The electronics of a small drone need a level deck between two upright frames, which are 3 mm thick with facing sides 237 mm apart, and which have slots of 16.2 by 3.2 mm centred 34 mm either side of the centre line. Measured from the deck's middle, a power board of 104 by 80 mm is centred 2 mm ahead on four 6 mm spacers with M3 threads, 96 mm apart lengthwise and 72 mm across, and an autopilot of 54 by 39 mm is centred 85 mm behind on a foam pad of 50 by 35 mm. Allow 0.15 kg for both in turns of 2 g, keep within the body's inside width of 158 mm, and make it as light as you can for ten aircraft a year.

Two light units on a 237 mm span ask for an open frame, not a full sheet. Laser-cut 3 mm birch plywood gives that without tooling, and its four 16 mm tabs locate it in the upright frames.

The deck is 92 mm wide. That leaves a 10 mm rail along each side, outside windows 72 mm wide. Under the power board the window is 84 by 72 mm. The cross bars at its ends are 13 and 19 mm wide, and each carries two of the spacers, with 3.4 mm holes for M3 screws from below. A second window of 54 by 72 mm lightens the front.

Behind, the autopilot's pad needs more support. Two strips 11 mm wide run under it, one each side of a 34 by 18 mm opening. The two side windows start 20 mm from the centre line, just outside the pad's edge at 17.5 mm, so they take no support away from it.

The model, in CadQuery:

```python
"""Deck."""

import cadquery as cq

PLY = 3  # thickness of the deck and of the upright frames
PANEL_X = 120  # middle of a bulkhead, the upright frame that takes the tabs
TAB = 16
WINDOW_R = 6
BAY_X = PANEL_X - PLY / 2  # inner face of a bulkhead
DECK_W = 92
DECK_TAB_Y = 34
BOARD_X = 2
BOARD_HOLES = (96, 72)
AUTOPILOT_X = -85
CLEAR = {1.7: 2, 2: 2.2, 2.5: 2.8, 3: 3.4, 4: 4.5}


def tabs(ends, y):
    points = [(x, s * y) for x in ends for s in (1, -1)]
    return cq.Workplane("XY").pushPoints(points).rect(PLY, TAB).extrude(PLY / 2, both=True)


piece = cq.Workplane("XY").box(2 * BAY_X, DECK_W, PLY)
piece = piece.union(tabs((PANEL_X, -PANEL_X), DECK_TAB_Y))

for x, y, w, h in ((BOARD_X, 0, 84, 72), (84, 0, 54, 72), (AUTOPILOT_X, 0, 34, 18), (AUTOPILOT_X, 28, 52, 16), (AUTOPILOT_X, -28, 52, 16)):
    window = cq.Workplane("XY").box(w, h, 2 * PLY).edges("|Z").fillet(WINDOW_R)
    piece = piece.cut(window.translate((x, y, 0)))

holes = (
    cq.Workplane("XY")
    .center(BOARD_X, 0)
    .rarray(*BOARD_HOLES, 2, 2)
    .circle(CLEAR[3] / 2)
    .extrude(PLY, both=True)
)

result = piece.cut(holes)
```
